A small crop-spraying drone lands on grass and bare soil, and must not dig in. This is what it stands on: four to a machine, 1,600 a year. Measured from the ground up, a 2 mm rubber ring, 40 across with a 12 hole, is glued beneath. At 18 mm the part meets a rounded flat, about 14 across, on the end of a cast leg arch, with an M6 thread 12 deep in its middle. An M6 x 16 cap screw comes up from below, and its head must stay clear of stones. In normal standing it carries 36 N, in a hard landing 213 N upward and half of that sideways. Mud, water and fertiliser reach it.

Ground pressure sets the width. Through the rubber ring, 36 N standing is 31 kPa and a hard landing 186 kPa. The foot is 46 mm across, 3 mm wider than the ring all round, so it adds area once the ring sinks in.

The part is round, so I turn it from 6061-T6 bar and part it off. From a low rim the top rises in a dome to a 16 mm neck, which covers the arch's flat. The slope also sheds mud.

An 11 mm recess runs up from the sole to 11 mm above the ground. The screw's head, 6 mm high, then ends 5 mm above the ground. Seven millimetres of metal stay above the head, and the screw still reaches 9 mm into the arch. The outside is polished and chrome-plated.

The model, in OpenSCAD:

```openscad
// Foot. z = 0 is the floor; the pad lies beneath.

$fn = 96;

M6_CLEAR = 6.6;
LEAD_IN = 0.5;
FOOT_D = 46;
FOOT_H = 18;
PAD_T = 2;
FOOT_SEAT = 11;
FOOT_RIM = 5;
FOOT_NECK = 8;
FOOT_RECESS = 11;
FOOT_DOME = [[FOOT_D / 2, FOOT_RIM], [17.5, 10], [10.5, 13.5]];  // three points of an arc
NECK_R = 4;
eps = 0.01;

// centre of the circle through three points
function centre_3p(a, b, c) =
    let (u = b - a, v = c - a)
    a + [v.y * (u * u) - u.y * (v * v), u.x * (v * v) - v.x * (u * u)] / (2 * cross(u, v));

// centre of an arc of radius r from a to b, to the right of the chord
function centre_r(a, b, r) =
    let (d = b - a, l = norm(d))
    (a + b) / 2 + [d.y, -d.x] / l * sqrt(r * r - l * l / 4);

// points of the arc about c from a to b
function arc(c, a, b, n = 24) =
    let (
        r = norm(a - c),
        start = atan2(a.y - c.y, a.x - c.x),
        end = atan2(b.y - c.y, b.x - c.x)
    )
    [for (i = [0:n]) let (t = start + (end - start) * i / n) c + r * [cos(t), sin(t)]];

module profile() {
    neck = [FOOT_NECK, FOOT_H - 1];
    polygon(concat(
        [
            [FOOT_NECK, FOOT_H],
            [0, FOOT_H],
            [0, PAD_T],
            [FOOT_D / 2 - LEAD_IN, PAD_T],
            [FOOT_D / 2, PAD_T + LEAD_IN]
        ],
        arc(centre_3p(FOOT_DOME[0], FOOT_DOME[1], FOOT_DOME[2]), FOOT_DOME[0], FOOT_DOME[2]),
        // the dome's last point also starts the neck fillet
        [for (i = [1:24]) arc(centre_r(FOOT_DOME[2], neck, NECK_R), FOOT_DOME[2], neck)[i]]
    ));
}

module foot() {
    difference() {
        rotate_extrude() profile();

        // screw hole, with the recess for its head from below
        translate([0, 0, PAD_T - eps])
            cylinder(d = M6_CLEAR, h = FOOT_H - PAD_T + 2 * eps);
        translate([0, 0, PAD_T - eps])
            cylinder(d = FOOT_RECESS, h = FOOT_SEAT - PAD_T + eps);
    }
}

foot();
```
